- Shuts one end of a 20 mm air cylinder and takes its hose fitting.
- Datum: the face against a 21 x 1 circlip; depths count into the bore.
- Seat: 21 mm wide to 3.6 mm deep, then a 15° cone to 20.5 mm.
- Seal: O-ring 17.5 x 1.5.
- Fitting: M5 x 0.8 on the axis. The housing's end face is 2.7 mm outside the datum; nothing may pass it.
- An M2.5 set screw enters from the side, 2 mm deep from the datum, against the fitting's torque.
- A rubber ring on the piston, 12 x 8 mm, lands on the cap at 10.8 mm.
- A passage in the bore's wall, 9.8 to 11.8 mm deep, must get air too. It leads to a second 20 mm cylinder that moves in step; both exhaust through this cap, which must slow them if there is no throttle outside.
- Pressure 0.7 MPa, 231 N outward.
- 3,000 a year.

All but two features lie round the axis, so the cap is turned from 6061 bar and anodised.

It has three steps. A 20.93 mm flange stops in the seat's cone. A 20.43 mm land carries the O-ring in an 18 mm groove: 1.25 mm of room for a 1.5 mm cord squeezes it by about a sixth. An 18 mm nose reaches in to meet the piston's damper and leaves a 1.25 mm gap all round, so air gets to the passage in the wall.

When the damper sits on the nose it rings the inlet, and air would push on its middle only. A slot 2.5 x 1.5 mm across the nose lets it past.

A boss 2.2 mm high lengthens the cap for the M5 thread and stays 0.5 mm inside the housing. Behind the thread a 1.5 mm orifice limits the flow. A flat-bottomed side hole takes the set screw.

The part in build123d (millimetres):

```python
"""Port cap."""

from math import radians, tan
from typing import NamedTuple
from build123d import *

class Tapped(NamedTuple):
    """A blind thread."""
    d: float
    pitch: float
    depth: float
    mouth: float

    @property
    def drill(self):
        return round(self.d - self.pitch, 2)

    @property
    def drilled(self):
        return self.depth + 2 * self.pitch


class Cap(NamedTuple):
    """Where a bore cap's flange and its O-ring land end, from its outer face."""
    flange: float
    land: float


SEAT_D = 21
GLAND_D = 20.5
LEAD_ANGLE = 15  # of the seat's cone and the flange's, to the axis; as in ISO 3601-2
CAP_X = 54.3  # the datum face; this, SET_X and NOSE_X count from the housing's middle
SET_X = 52.3
BREAK = 0.3  # lead-ins and broken edges
CAP_PLAY, NOSE_D, NOSE_X = 0.07, 18, 43.5
CAP_D, LAND_D, CAP_L = SEAT_D - CAP_PLAY, GLAND_D - CAP_PLAY, CAP_X - NOSE_X
PORT_CAP = Cap(3.5, 8)
CAP_GROOVE_D, CAP_GROOVE_W, CAP_RIM, CAP_EDGE = 18, 2, 1, 0.1
BOSS_D, BOSS_H = 8.5, 2.2
PORT_TAP = Tapped(5, 0.8, 5.5, 5.6)  # M5 x 0.8 air port
ORIFICE_D = 1.5  # chokes the exhaust: with no outside throttle each piston, with what it drives, reaches 0.4 m/s, or 17 mJ
AIR_SLOT_W, AIR_SLOT_DEPTH = 2.5, 1.5  # lets the air past the damper
LOCK_D, LOCK_Y = 2.8, 9  # the set screw's seat holds the cap against a fitting's torque
UP = (Align.CENTER, Align.CENTER, Align.MIN)
DOWN = (Align.CENTER, Align.CENTER, Align.MAX)


def point_length(d):
    """Length of a 118 degree drill point."""
    return d / 2 / tan(radians(59))


def facing(at, normal):
    """A place on a face, its z along the normal."""
    return Plane(at, z_dir=normal).location


def drilled_hole(d, depth):
    Hole(d / 2, depth)
    with Locations((0, 0, -depth)):
        Cone(0, d / 2, point_length(d), align=DOWN, mode=Mode.SUBTRACT)


def blind_hole(hole, flat=False):
    """A countersunk thread or reamed seat with the drilling under it."""
    CounterSinkHole(hole.d / 2, hole.mouth / 2, hole.depth, 90)
    if flat:
        Hole(hole.drill / 2, hole.drilled)
    else:
        drilled_hole(hole.drill, hole.drilled)


def half_section(points):
    """The sketch of a round piece, from (radius, z) corners."""
    with BuildSketch(Plane.XZ) as section:
        Polygon(*points, align=None)
    return section.sketch


def lead_length(wide, narrow):
    return (wide - narrow) / 2 / tan(radians(LEAD_ANGLE))


def step_down(wide, narrow, depth, mode):
    """A round of this depth and the seal's lead-in cone under it."""
    Cylinder(wide / 2, depth, align=DOWN, mode=mode)
    with Locations((0, 0, -depth)):
        Cone(narrow / 2, wide / 2, lead_length(wide, narrow), align=DOWN, mode=mode)


def groove(at, width, d):
    """A groove round a piece on the Z axis, from z = at upward, down to diameter d."""
    revolve(half_section([(d / 2, at), (SEAT_D, at), (SEAT_D, at + width), (d / 2, at + width)]), Axis.Z, mode=Mode.SUBTRACT)


def cap_blank(flange, land):
    """The cap without its boss, holes and slot: the datum face at z = 0, the bore toward -Z, the flange that stops in the seat's cone, the land with its O-ring groove, the nose."""
    with BuildPart() as cap:
        step_down(CAP_D, LAND_D, flange, Mode.ADD)
        Cylinder(LAND_D / 2, land, align=DOWN)
        chamfer(cap.faces().filter_by(Axis.Z).edges(), CAP_EDGE)
        Cylinder(NOSE_D / 2, CAP_L, align=DOWN)
        chamfer(cap.edges().sort_by(Axis.Z)[0], BREAK)
        groove(CAP_RIM - land, CAP_GROOVE_W, CAP_GROOVE_D)
    return cap.part


with BuildPart() as cap:
    add(cap_blank(*PORT_CAP))
    Cylinder(BOSS_D / 2, BOSS_H, align=UP)
    chamfer(cap.edges().sort_by(Axis.Z)[-1], BREAK)
    with Locations((0, 0, BOSS_H)):
        blind_hole(PORT_TAP)
        Hole(ORIFICE_D / 2)
    with Locations((0, 0, -CAP_L)):
        Box(CAP_D, AIR_SLOT_W, AIR_SLOT_DEPTH, align=UP, mode=Mode.SUBTRACT)
    with Locations(facing((0, CAP_D / 2, SET_X - CAP_X), (0, 1, 0))):
        Hole(LOCK_D / 2, CAP_D / 2 - LOCK_Y)

result = cap.part
```
